Please design the front end cap of a double-acting air cylinder, 2,000 a year, 17.2 bar at most. Heights run inward from its outer face.

- Rod: 19.05 mm, running through the centre.
- Rod seal: U-cup 19.05 x 23.81, 2.38 high, lips inward.
- Rod bush: 26.07 h7 outside, 5.6 long, pressed in behind the seal.
- Piston: 50.4 across; lands at height 9.15 with blows of 9.5 kN. The bush must stay below that.
- Barrel: 57.1 outside, its end also at 9.15. Its O-ring (1.78 cord on a 54.5 step, 2.4 wide) seals outward on your part.
- Four #10-32 tie bolts from inside, on a 65.1 circle, the first 22.5° clockwise from the port, seen from inside; their tips reach height 2.9.
- Four #10 mounting screws on a 68.26 circle, midway between them, heads (7.92 x 4.83) sunk in the outer face.
- One radial 1/8 NPT port, feeding the chamber.

Diameter at most 95 mm.

Barrel, bush and seal have to run true to the rod, so the cap is turned from 6061-T6 bar, with barrel seat, bush bore and seal groove cut in one chucking. It is then drilled and tapped, given its taper port and anodised black.

The port sets the thickness: 13.2 mm leaves 1.5 mm on either side of its thread. The mounting heads set the diameter: at 79.4 mm their 8.35 mm counterbores stay 1.4 mm inside the rim.

Inward from the face come a 0.8 mm land behind the seal, a 2.6 mm groove and the 26.0 H7 bush bore. The bush then ends at 9.0, 0.15 short of the piston. The 57.2 mm seat gives the O-ring 24% squeeze, and its 30° lead-in opens to 58.1 mm, wider than the ring.

Air runs through a 3.2 mm drilling behind the seat, 0.95 mm under the floor, to a 4 mm hole. A relief 35.6 mm across and 0.5 mm deep spreads it over the resting piston.

The model, in CadQuery:

```python
"""Head. The cap that the rod passes. Seen from inside, its first tie bolt lies clockwise from the port, which brings the port in line with the rear cap's."""

import math
import cadquery as cq

EDGE = 0.3  # broken edges, and lead-ins at 45 degrees
GROOVE_EDGE = 0.15  # broken mouths of the seals' grooves
CORNER_R = 0.3  # inside corners of turned seats
BORE_R = 0.2  # the same under the rod seal and the bush
CAP_D = 79.4
CAP_T = 13.2
SEAT_D = 57.2  # pilots the barrel, and its wall is the O-ring's sealing face
SEAT_DEPTH = 4.05
SEAT_LEAD = 0.8  # lead-in, whose mouth is wider than the O-ring on the barrel
SEAT_ANGLE = 30
SEAT_RISE = SEAT_LEAD * math.tan(math.radians(SEAT_ANGLE))
FLOOR = CAP_T - SEAT_DEPTH  # the piston's stop, from the outer face
RELIEF_D = 35.6  # lets air spread over the piston while it rests on its stop
RELIEF_DEPTH = 0.5
RELIEF_Z = FLOOR - RELIEF_DEPTH
PORT_PITCH = 25.4 / 27
PORT_TAPER = 1 / 16  # on the diameter
PORT_PITCH_D = 9.49  # E1
PORT_THREAD_H = 0.65  # the standard allows 0.634 to 0.753
PORT_D = PORT_PITCH_D + PORT_THREAD_H
PORT_MINOR_D = PORT_PITCH_D - PORT_THREAD_H
PORT_Z = CAP_T / 2
PORT_SINK_D = 11.0
PORT_GAUGE = (PORT_SINK_D - PORT_D) / 2  # below the rim
PORT_HAND_TIGHT = 4.1  # L1
PORT_SPARE_TURNS = 4  # three for the wrench (L3), and one for the fitting's tolerance
PORT_THREAD_L = PORT_GAUGE + PORT_HAND_TIGHT + PORT_SPARE_TURNS * PORT_PITCH  # full thread, from the rim
PORT_DEPTH = 9.8
PASSAGE_D = 3.2  # runs on inward behind the seat, and passes the air for full speed
INLET_D = 4.0  # from the relief's rim down to the passage
INLET_R = 16.5
INLET_Z = 4.5  # its flat bottom
BOLTS = 4
BOLT_CIRCLE = 65.1
BOLT_ANGLE = 22.5  # from the ports to the nearest bolt
BOLT_D = 4.83
CLEAR_D = 5.15  # 13/64 in clearance for #10 screws
CBORE_D = 8.35  # 21/64 in
CBORE_DEPTH = 5.1
MOUNT_CIRCLE = 68.26  # 2 11/16 in
MOUNT_ANGLE = BOLT_ANGLE - 180 / BOLTS
CUP_W = 2.38
ROD_SIZE = 19.05
ROD_HOLE_D = 19.3
HEAD_LAND = 0.8  # backs the seal
ROD_GROOVE_D = ROD_SIZE + 2 * CUP_W
ROD_GROOVE_W = 2.6
BUSH_Z = HEAD_LAND + ROD_GROOVE_W  # the bush's shoulder
BUSH_SEAT_D = 26.0


def circles(shape, d, z):
    """The round edges of diameter d that lie at height z."""
    return shape.edges("%CIRCLE").filter(lambda e: abs(2 * e.radius() - d) < 1e-3 and abs(e.Center().z - z) < 1e-3).vals()


def port_d(gauge_d, depth):
    """What a diameter of the port's gauge plane has tapered to at that depth below the rim."""
    return gauge_d - PORT_TAPER * (depth - PORT_GAUGE)


def make_cap_body():
    """What both caps share: seat, relief, taper port and air passage. The outer face is z = 0, the port points to +x."""
    cap = (
        cq.Workplane("XZ")
        .polyline([
            (0, 0), (CAP_D / 2, 0), (CAP_D / 2, CAP_T),
            (SEAT_D / 2 + SEAT_RISE, CAP_T), (SEAT_D / 2, CAP_T - SEAT_LEAD), (SEAT_D / 2, FLOOR),
            (RELIEF_D / 2, FLOOR), (RELIEF_D / 2, RELIEF_Z), (0, RELIEF_Z),
        ])
        .close()
        .revolve(360, (0, 0, 0), (0, 1, 0))
        .rotate((0, 0, 0), (0, 0, 1), 180)
    )
    cap = cap.newObject(circles(cap, CAP_D, 0) + circles(cap, CAP_D, CAP_T)).chamfer(EDGE)
    cap = cap.newObject(circles(cap, SEAT_D, FLOOR) + circles(cap, RELIEF_D, RELIEF_Z)).fillet(CORNER_R)
    port = (
        cq.Workplane(cq.Plane(origin=(CAP_D / 2, 0, PORT_Z), xDir=(0, 1, 0), normal=(0, 0, 1)))
        .polyline([
            (0, 0), (PORT_SINK_D / 2, 0), (PORT_D / 2, PORT_GAUGE),
            (port_d(PORT_D, PORT_THREAD_L) / 2, PORT_THREAD_L),
            (port_d(PORT_MINOR_D, PORT_THREAD_L) / 2, PORT_THREAD_L),
            (port_d(PORT_MINOR_D, PORT_DEPTH) / 2, PORT_DEPTH),
            (0, PORT_DEPTH),
        ])
        .close()
        .revolve(360, (0, 0, 0), (0, 1, 0))
    )
    passage = cq.Workplane("YZ", origin=(INLET_R, 0, PORT_Z)).circle(PASSAGE_D / 2).extrude(CAP_D / 2 - INLET_R)
    inlet = cq.Workplane("XY", origin=(INLET_R, 0, INLET_Z)).circle(INLET_D / 2).extrude(FLOOR - INLET_Z)
    return cap.cut(port).cut(passage).cut(inlet)


head = (
    make_cap_body()
    .copyWorkplane(cq.Workplane("XY", origin=(0, 0, RELIEF_Z)))
    .circle(BUSH_SEAT_D / 2)
    .cutBlind(-(RELIEF_Z - BUSH_Z))
    .copyWorkplane(cq.Workplane("XY", origin=(0, 0, BUSH_Z)))
    .pushPoints([(0, 0)])
    .cboreHole(ROD_HOLE_D, ROD_GROOVE_D, ROD_GROOVE_W, BUSH_Z)
)
head = head.newObject(
    circles(head, BUSH_SEAT_D, RELIEF_Z) + circles(head, ROD_GROOVE_D, BUSH_Z) + circles(head, ROD_HOLE_D, 0)
).chamfer(EDGE)
head = head.newObject(circles(head, ROD_HOLE_D, HEAD_LAND)).chamfer(GROOVE_EDGE)
head = head.newObject(circles(head, BUSH_SEAT_D, BUSH_Z) + circles(head, ROD_GROOVE_D, HEAD_LAND)).fillet(BORE_R)
head = (
    head.copyWorkplane(cq.Workplane("XY", origin=(0, 0, CAP_T)))
    .polarArray(BOLT_CIRCLE / 2, -BOLT_ANGLE, 360, BOLTS)
    .cskHole(BOLT_D, BOLT_D + 2 * EDGE, 90, CAP_T)
    .copyWorkplane(cq.Workplane("XY", origin=(0, 0, CAP_T)))
    .polarArray(MOUNT_CIRCLE / 2, -MOUNT_ANGLE, 360, BOLTS)
    .cskHole(CLEAR_D, CLEAR_D + 2 * EDGE, 90, CAP_T)
    .copyWorkplane(cq.Workplane("XY"))
    .polarArray(MOUNT_CIRCLE / 2, -MOUNT_ANGLE, 360, BOLTS)
    .circle(CBORE_D / 2)
    .cutBlind(CBORE_DEPTH)
)
head = head.newObject(circles(head, CBORE_D, 0)).chamfer(EDGE)

result = head
```
